The glazed door of a small dining-room cabinet needs its cross members, one at the top and the same one turned over at the bottom. That makes 4,000 a year.

Take the door's outer edge and front face as datums. The two uprights are 18 mm thick and stand 375 mm apart. Each takes two 8 x 30 mm dowels per corner, 12 and 31 mm in from the outer edge and 9 mm behind the front, in holes 16 mm deep. The glass is 387 x 525 x 5 mm. Its edge lies 44 mm in from the outer edge and its front 6 mm behind the door's front. It goes in from the back, and a 7 x 7 mm bead holds it there.

The lower member carries the glass, about 2.5 kg. The door is opened by hand daily and is painted to match the cabinet.

The member is sawn from 18 mm MDF to match the uprights, 375 mm long and 50 mm wide.

A rebate along the inner back edge takes the glass and its bead. It is 12 mm deep, for 5 mm of glass and 7 mm of bead, and leaves a 6 mm lip in front. It is 7 mm wide, so the glass has 1 mm of room at its edge and still lies 6 mm behind the lip. As the member ends at the uprights, the rebate can run straight through and needs no stopped ends.

The inner dowel hole ends 35 mm from the outer edge and the rebate starts at 43 mm, so 8 mm of board stays between them. Two dowels at each end keep the corner from turning. Their holes are 16 mm deep and drilled in a jig. Both ends are alike, so the part simply turns over for the other end of the door.

The part in CadQuery (millimetres):

```python
"""Door rail."""

import cadquery as cq

SIDES = (-1, 1)
BOARD = 18
DOWEL_D = 8
DOWEL_DEPTH = 16
CAB_L = 580
POST_R = 50
DOOR_GAP = 2.5
FRAME = 50
REBATE = 7
REBATE_DEPTH = 12
DOOR_DOWELS = (12, 31)  # from a rail's outer edge
POST_X = CAB_L / 2 - POST_R
DOOR_W = 2 * (POST_X - DOOR_GAP)
WINDOW_W = DOOR_W - 2 * FRAME

rail = (
    cq.Workplane("YZ")
    .polyline([
        (0, 0),
        (BOARD, 0),
        (BOARD, FRAME - REBATE),
        (BOARD - REBATE_DEPTH, FRAME - REBATE),
        (BOARD - REBATE_DEPTH, FRAME),
        (0, FRAME),
    ])
    .close()
    .extrude(WINDOW_W / 2, both=True)
)

for i in SIDES:
    dowels = (
        cq.Workplane("YZ", origin=(i * WINDOW_W / 2, 0, 0))
        .pushPoints([(BOARD / 2, z) for z in DOOR_DOWELS])
        .circle(DOWEL_D / 2)
        .extrude(-i * DOWEL_DEPTH)
    )
    rail = rail.cut(dowels)

result = rail
```
